- Body of a robotic mower's drive wheel, between a steel hub and a soft tyre.
- Datum: the tyre's middle plane, outward positive, in mm.
- Hub: 18 across from -3 to 10, with a hexagon flange 30 across flats from 2 to 6. Both hub ends stay bare for clamping.
- Tyre: TPE of the polypropylene family, moulded straight on and bonded; inside diameter 173 from -20 to 17, then 165 up to 20, where it laps over the body's front edge.
- Back: a disc 169 across and 3.8 thick, welded in flush at -20.
- An M8 nut, 13 across flats, sits on the hub up to 21 and needs a socket spanner. A soft cap, with a ring 36.5 across, then plugs the opening at 23.5.
- Load: 150 N upward at the tyre, 5 N m of torque.
- Mud, sun and wet grass.
- 60,000 a year.

The tyre decides the plastic: a polypropylene TPE bonds to polypropylene, so the body is PP with 30% glass for stiffness. It is injection moulded round the hub.

The hub's flange is buried under 2 mm of plastic on each face. At 5 N m the hexagon presses on the plastic with less than 10 MPa, so no knurl or glue is needed.

From there a sleeve about 3 mm thick rises to the outer face and leaves a 36 mm well. That takes a socket over the nut, and it grips the cap's larger ring.

A solid wheel 40 mm wide would sink and cool slowly. This one is hollow and open at the back, with walls of 3 to 3.8 mm. Ten pockets in the outer face form the spokes, and the wall follows behind them at the same thickness. The rim is stepped inside at the back edge to seat the welded disc.

The part in CadQuery (millimetres):

```python
"""Wheel."""

import math
import cadquery as cq

WHEEL_WALL = 3.8
TYRE_W = 40
FACE_R = 82.5
RIM_R = 86.5
HUB_TOP = 23.5
HUB_Z = (-3, 7, 10)
HUB_WELL = 36
HUB_D = 18
HUB_FLANGE, HUB_SKIN = (30, 2, 6), 2  # a hexagon and its levels; plastic over each face


def tan(degrees):
    return math.tan(math.radians(degrees))


def outline(corners, inset, z):
    """A closed wire at z round counterclockwise corners (x, y, radius), drawn in by inset."""
    up = cq.Vector(0, 0, 1)
    spots = [cq.Vector(x, y, z) for x, y, _ in corners]
    arcs = []
    for i, p in enumerate(spots):
        m = (p - spots[i - 1]).normalized().cross(up)
        n = (spots[(i + 1) % len(spots)] - p).normalized().cross(up)
        radius = corners[i][2]
        centre = p - (m + n) * (radius / (1 + m.dot(n)))
        arcs.append([centre + w * (radius - inset) for w in (m, (m + n).normalized(), n)])
    edges = []
    for arc, after in zip(arcs, arcs[1:] + arcs[:1]):
        edges.append(cq.Edge.makeThreePointArc(*arc))
        edges.append(cq.Edge.makeLine(arc[-1], after[0]))
    return cq.Wire.assembleEdges(edges)


def block(corners, z0, z1, inset, draft):
    """A drafted extrusion that narrows from z0 toward z1."""
    top_inset = inset + abs(z1 - z0) * tan(draft)
    return cq.Solid.makeLoft([outline(corners, inset, z0), outline(corners, top_inset, z1)], True)


def turned(profile):
    """A half section (radius, z), revolved about the upright axis."""
    return cq.Workplane("XZ").polyline(profile).close().revolve(360, (0, 0, 0), (0, 1, 0))


def spoke_pockets(grow):
    slot = [(26.5, -9.3, 3.5), (73.5, -5.8, 4), (73.5, 5.8, 4), (26.5, 9.3, 3.5)]
    fan = [(29.5, 0, 3.5), (66, -31.5, 3.5), (79.5, 0, 60), (66, 31.5, 3.5)]
    return [
        block(form, 15 - grow, 28, 0.9 - grow * 0.75, -8).rotate(
            cq.Vector(0, 0, 0), cq.Vector(0, 0, 1), 72 * k + turn
        )
        for form, turn in ((slot, 0), (fan, 36))
        for k in range(5)
    ]


def wheel_form():
    side = TYRE_W / 2
    return turned([
        (0, -side), (RIM_R, -side), (RIM_R - 0.4, side - 3), (FACE_R, side - 3),
        (FACE_R - 0.1, side + 0.3), (22, HUB_TOP), (0, HUB_TOP),
    ])


def hub_form():
    (foot, _, top), (across_flats, low, high) = HUB_Z, HUB_FLANGE
    flange = (
        cq.Workplane("XY", origin=(0, 0, low))
        .polygon(6, across_flats / math.cos(math.radians(30)))
        .extrude(high - low)
    )
    return cq.Workplane("XY", origin=(0, 0, foot)).circle(HUB_D / 2).extrude(top - foot).union(flange)


def make_wheel():
    side, well, back, floor = TYRE_W / 2, HUB_WELL / 2, HUB_FLANGE[1] - HUB_SKIN, HUB_FLANGE[2] + HUB_SKIN
    room = turned([
        (0, -side - 1), (RIM_R - 2, -side - 1), (RIM_R - 2, -side), (RIM_R - 2.06, WHEEL_WALL - side),
        (RIM_R - 3.4, WHEEL_WALL - side), (RIM_R - 3.8, side - 6), (FACE_R - 3.2, side - 6),
        (FACE_R - 3.4, side - 2.9), (well + 3.1, HUB_TOP - WHEEL_WALL), (well + 2.7, back), (0, back),
    ])
    room = room.edges(cq.selectors.RadiusNthSelector(0)).fillet(4)
    for pocket in spoke_pockets(WHEEL_WALL):
        room = room.cut(cq.Workplane(obj=pocket))

    wheel = wheel_form().cut(room)
    for pocket in spoke_pockets(0):
        wheel = wheel.cut(cq.Workplane(obj=pocket))
    hub_well = turned([
        (0, floor), (well - 0.2, floor), (well, HUB_TOP - 5.5), (well, HUB_TOP - 0.5),
        (well + 0.5, HUB_TOP), (0, HUB_TOP),
    ])
    return wheel.cut(hub_well).cut(hub_form())


result = make_wheel()
```
